Two small lamps light the paper under a line-following car, so that a light sensor behind each can tell black from white. Each lamp hangs on its leads under a circuit board whose top is 32.3 mm above the floor, and its tip must stay 5 mm clear of the paper. The sensor's centre is 5.7 mm behind the lamp's axis; it is 4.3 mm thick in that direction and reaches from 5 to 7 mm above the floor. The supply is 3 V through a resistor. We need 100,000 a year, at the lowest price.

A stock 5 mm LED does this, and a special lamp would only cost more. Its body is clear epoxy, cast round the chip, so the lens and the housing are one piece.

The body hangs upside down, with its domed end toward the paper, where the dome gathers the light into a spot. It is 8.6 mm long, so it reaches from 5 to 13.6 mm above the floor. With a radius of 2.5 mm it stays about 1 mm from the sensor: 5.7 - 2.5 - 2.15. The 5.8 mm flange is 1 mm thick and lies at the upper end, well above the sensor's top at 7 mm.

CAD program (build123d, mm):

```python
"""Floor LED, dome down; z = 0 is the top of the circuit board, 32.3 mm above the floor."""

from build123d import *

BOARD_Z, BOARD_T = 30.7, 1.6
DECK_Z = BOARD_Z + BOARD_T
SENSOR_DROP = DECK_Z - 5
LED_D, LED_H, LED_FLANGE = 5, 8.6, (5.8, 1)
ON_BASE = (Align.CENTER, Align.CENTER, Align.MIN)


def led_body():
    with BuildPart() as body:
        Cylinder(LED_D / 2, LED_H, align=ON_BASE)
        fillet(body.edges().group_by(Axis.Z)[-1], LED_D / 2 - 0.05)
        Cylinder(LED_FLANGE[0] / 2, LED_FLANGE[1], align=ON_BASE)
    return body.part


with BuildPart() as led:
    with Locations((0, 0, LED_H - SENSOR_DROP)):
        add(led_body(), rotation=(180, 0, 0))

result = led.part
```
